Three motor leads, each 2.6 mm thick and 6.5 mm apart in a row, pass through a slot with round ends, 23 x 10 mm, in the 3.5 mm aluminium deck of a drone's motor pod. Something has to fill that slot, guard the leads from its edge while the motor shakes, and stop warm air from turning back through it; it goes in after the leads, which already end in a winding on one side and a wide plug on the other. It lives outdoors next to a warm motor, and 120 are needed a year.

The leads can't be threaded through, because both ends are larger than any hole that would seal. So the seal has to open sideways: from each of its three holes a slit, about 0.2 mm wide, runs to the long edge. It is slipped over the leads and pushed into the slot, which presses the slits together. The slot shortens the seal by 1.2 mm, and that limits their width: three slits of 0.8 mm would be 2.4 mm wide together, and about 0.4 mm of each could stay open to the warm air. So each slit is a single pass of the laser; that is 0.6 mm in all, which the slot does close.

EPDM rubber stands weather and warmth. A flat shape with slits is cut by laser from 5 mm sheet without any tool. The outline is 24.2 x 11.2 mm, 1.2 mm more than the slot each way, so the rubber is squeezed and stays in by itself. At 5 mm it is thicker than the 3.5 mm deck, and covers the metal's edge over its whole depth. The holes are 2.8 mm, close round leads of 2.6 mm, and keep their spacing of 6.5 mm.

The model, in build123d:

```python
"""Lead seal. Guards the phase leads in the deck's slot, and keeps the warm air from turning back. It is slit to go round them"""

from build123d import *

LEAD_X, LEAD_SLOT, LEAD_D, LEAD_YS, SEAL_T, SEAL_SQUEEZE = 36, (23, 10), 2.6, (-6.5, 0, 6.5), 5, 1.2  # the slot passes the motor's plug
SLIT = 0.2  # a single pass of the laser: the squeeze must shut all three slits
CUT = Mode.SUBTRACT


def lead_slot(grow=0):
    with BuildSketch() as slot:
        with Locations((LEAD_X, 0)):
            SlotOverall(LEAD_SLOT[0] + grow, LEAD_SLOT[1] + grow, rotation=90)
    return slot.sketch


with BuildPart() as seal:
    with BuildSketch():
        add(lead_slot(SEAL_SQUEEZE))
        with Locations(*[(LEAD_X, y) for y in LEAD_YS]):
            Circle(LEAD_D / 2 + 0.1, mode=CUT)
            Rectangle(LEAD_SLOT[1], SLIT, align=(Align.MAX, Align.CENTER), mode=CUT)
    extrude(amount=SEAL_T)

result = seal.part
```
